This piece forms one upright side of the short stub that joins a 610 x 356 mm suction duct to a mist collector. The stub stands on a steel plate 712 wide and 472 high. From the centre of that plate's outer face, the duct's side lies at 305, and the stub's top and bottom sheets meet this piece at 178 above and below. The site's drive cleat grips a 13 mm edge at 66 from the plate. Hexagon bolt heads on the plate begin 320 from the centre and must stay reachable. At 5 kPa of suction the duct is drawn on with 1.1 kN, half of it on each side. Oil mist passes inside. We need 160 a year.

The cleat needs a turned edge to slide over, so one fold makes the part: a flat side 66 mm deep with a 13 mm lip turned outward. The lip ends at 318 mm from the centre, which leaves at least 2 mm to the bolt heads.

I use 2 mm galvanised DX51D, laser cut and folded with a 2 mm inside radius. The zinc protects the edge that the cleat would scrape if it were painted.

The side runs the plate's full 472 mm height, and the stub's top and bottom are welded to its inner face.

CAD program (build123d, mm):

```python
"""Duct flange. A side of the duct stub; a drive cleat holds the duct by its turned edge.

The plate's outer face is z = 0, and y runs up from mid-height. The side's inner face is x = 0, 305 from the plate's centre; x points out of the duct.
"""

from build123d import *

LIGHT = 2
INLET_FLANGE, INLET_COLLAR, DRIVE_EDGE = (712, 472), 66, 13


def bent(points, t, radii=None):
    """The section of a bent sheet: one face runs through the points and the metal lies to its left. The inner radii are t unless given."""
    near = [Vector(p) for p in points]
    ways = [(b - a).normalized() for a, b in zip(near, near[1:])]
    lefts = [Vector(-way.Y, way.X) for way in ways]
    far = [p + (a + b) * (t / (1 + a.dot(b))) for p, a, b in zip(near, [lefts[0], *lefts], [*lefts, lefts[-1]])]
    with BuildSketch() as sketch:
        Polygon(*near, *far[::-1], align=None)
        for k, radius in enumerate(radii or [t] * (len(near) - 2), 1):
            outer, inner = (near[k], far[k]) if ways[k - 1].cross(ways[k]).Z > 0 else (far[k], near[k])
            fillet(sketch.vertices().sort_by_distance(outer)[0], radius + t)
            fillet(sketch.vertices().sort_by_distance(inner)[0], radius)
    return sketch.sketch


with BuildPart() as flange:
    extrude(Plane.XZ * bent([(DRIVE_EDGE, INLET_COLLAR), (0, INLET_COLLAR), (0, 0)], LIGHT), INLET_FLANGE[1] / 2, both=True)

result = flange.part
```
